- In a screw terminal, a steel cage rises up to 8.3 mm to clamp a wire. The space that opens beneath it must be closed, or an installer can push the wire under the cage instead of into it.
- The cage's floor is 12 mm long along the wire, 14 mm wide and 2 mm thick. It has two 2 mm holes on its centre line, 3 mm either side of the middle, countersunk to 3 mm on top, where the wire lies.
- The housing's mouth is 10 mm wide. Its lower edge is level with the top of the cage's floor when the cage is fully down.
- Fully down, the cage's underside is 1.1 mm above the pocket's floor. At the mouth end that floor has a slot, 2.0 × 8.8 mm, free to 5.9 mm below the cage. It starts 0.3 mm outside the cage's end.
- Smallest wire: 1.4 mm diameter. Live terminal; -40 to 80 °C.
- 80,000 a year.

The guard has to travel with the cage, so it hangs from the cage's floor as an apron and dips into the pocket's slot when the cage is down.

The apron is 5.5 mm deep. With the cage fully up, its edge is 8.3 - 2 - 5.5 = 0.8 mm above the mouth's lower edge, and a 1.4 mm wire can't pass. At 8 mm wide it leaves 1 mm at each side of the mouth, which is also too little. It is 1.4 mm thick, to run freely in the 2 mm slot.

Its foot is 1 mm thick, because only 1.1 mm is free under the lowered cage. Two pegs go up through the cage's holes and are heat-staked flush into the countersinks, so the wire still bears on flat steel.

Flame-retardant nylon is tough enough for staking and insulates. The program draws the pegs as staked. They are moulded straight, 1.9 mm in diameter and 2.54 mm long above the foot, which is just enough plastic to fill hole and countersink. With straight pegs the part moulds without slides.

The part in OpenSCAD (millimetres):

```openscad
// Wire guard. An apron under the cage, which shuts the mouth as the cage rises.

$fn = 96;

DRAFT = 0.5;
CAGE_T = 2;
CAGE_L = 12;
CAGE_OPEN = 8.4;
GUARD_T = 1.4;
GUARD_FOOT = 1;
GUARD_W = 8;
GUARD_GAP = 0.8;
GUARD_PEGS = [-3, 3];
GUARD_PEG_D = 2;
GUARD_HEAD_D = 3;
CAGE_STROKE = CAGE_OPEN - 0.1;

// The apron's thickness and width at height z: it narrows downwards from z = 0.
function apron_size(z) = [GUARD_T, GUARD_W] + 2 * z * tan(DRAFT) * [1, 1];

module apron() {
    top = -GUARD_FOOT / 2;  // inside the foot
    bottom = CAGE_T + GUARD_GAP - CAGE_STROKE;
    size0 = apron_size(top);
    size1 = apron_size(bottom);
    translate([(GUARD_T - CAGE_L) / 2, 0, top])
        mirror([0, 0, 1])
            linear_extrude(top - bottom, scale = [size1[0] / size0[0], size1[1] / size0[1]])
                square(size0, center = true);
}

// The wire guard's pegs, staked flush into countersinks of the cage's floor.
module guard_pegs() {
    sink = (GUARD_HEAD_D - GUARD_PEG_D) / 2;
    root = -GUARD_FOOT / 2;  // inside the foot
    for (x = GUARD_PEGS)
        translate([x, 0, 0])
            rotate_extrude()
                polygon([
                    [0, root],
                    [GUARD_PEG_D / 2, root],
                    [GUARD_PEG_D / 2, CAGE_T - sink],
                    [GUARD_HEAD_D / 2, CAGE_T],
                    [0, CAGE_T]
                ]);
}

union() {
    translate([-CAGE_L / 2, -GUARD_W / 2, -GUARD_FOOT])
        cube([CAGE_L, GUARD_W, GUARD_FOOT]);
    apron();
    guard_pegs();
}
```
